Cold oil in a compressor should skip the cooler, and hot oil should go through it. A wax element moves a slide in an aluminium block to do this; the slide is the part wanted. Heights are from the floor of its bore.

1. Bore: 22 across. Oil enters through the floor.
2. Ports in the wall, both 8 across: to the cooler at height 6, to the bypass at height 26.
3. Wax element: body 9.8 across, stem M8x1 with its shoulder at height 12. It lifts the slide 10 from 71 °C on, and up to 6 more when overheated; the bypass must stay shut then.
4. A return spring, 12 across, bears down at height 16 with 26 N, rising to about 55 N.
5. A cap stops the slide's top at height 38.
6. Oil must wash the element and reach the bypass with little loss: 9 l/min.
7. 1,500 a year.

The ports set the length. At rest the slide must cover the cooler port, which spans 2 to 10, and end no higher than 22, where the bypass begins. Lifted 10, it has to cover 22 to 30. A length of 22 does both: lifted, it spans 10 to 32, and overheated, 16 to 38, which is also where the cap stops it.

It is turned from brass, which slides well in aluminium, to 21.94: 0.06 of play, and a small leak past it does no harm. A web from 12 to 16 is tapped M8x1 for the element and carries the spring. Eight 3 mm holes in it pass the oil: 57 mm² together, against 50 for a port. They lie on a 14.4 circle, clear of the element's body. Above and below the web the bore is 18.

The part in build123d (millimetres):

```python
"""Thermostat sleeve."""

from math import cos, radians, sin
from build123d import *

RIGHT, BACK, UP = Vector(1, 0, 0), Vector(0, 1, 0), Vector(0, 0, 1)
FRONT = Plane.XZ
ZERO, CUT = (0, 0, 0), Mode.SUBTRACT


def on(point, way, x=None):
    """A place at point, with its z along way and its x along x."""
    return Plane(point, x_dir=x or (BACK if abs(way.X) > 0.9 else RIGHT - way * way.X), z_dir=way).location


def polar(r, angle, x=0):
    return x + r * cos(radians(angle)), r * sin(radians(angle))


THERMO_BORE = 22
SLEEVE_L = 22
SLEEVE_WEB = 16


def turned(profile, places=(Location(),), mode=Mode.ADD):
    """A closed profile of (diameter, z) or (diameter, z, corner radius), revolved about the z of each place."""
    with BuildSketch(FRONT) as section:
        Polygon(*((d / 2, z) for d, z, *_ in profile), align=None)
        for d, z, r in (corner for corner in profile if len(corner) == 3):
            fillet(section.vertices().sort_by_distance((d / 2, z))[0], r)
    solid = revolve(section.sketch, Axis.Z, mode=Mode.PRIVATE)
    add([place * solid for place in places], mode=mode)


def stepped(start, *steps, places=(Location(),), mode=Mode.ADD):
    """A round bar or bore from z = start, through steps of (diameter, z where it ends)."""
    starts = [start, *(z for _, z in steps)]
    turned([(0, start), *(p for (d, z1), z0 in zip(steps, starts) for p in ((d, z0), (d, z1))), (0, starts[-1])], places, mode)


def rod(d, length, way, *points, mode=Mode.ADD):
    stepped(0, (d, length), places=[on(p, way) for p in points], mode=mode)


def bore(d, depth, way, *points):
    """Through holes, or holes with a flat floor."""
    rod(d, depth, way, *points, mode=CUT)


with BuildPart() as sleeve:
    rod(THERMO_BORE - 0.06, SLEEVE_L, UP, ZERO)
    chamfer(sleeve.edges().filter_by(GeomType.CIRCLE), 0.3)
    stepped(0, (18, SLEEVE_WEB - 4), (8, SLEEVE_WEB), (18, SLEEVE_L), mode=CUT)
    bore(3, SLEEVE_L, UP, *((*polar(7.2, a), 0) for a in range(0, 360, 45)))

result = sleeve.part
```
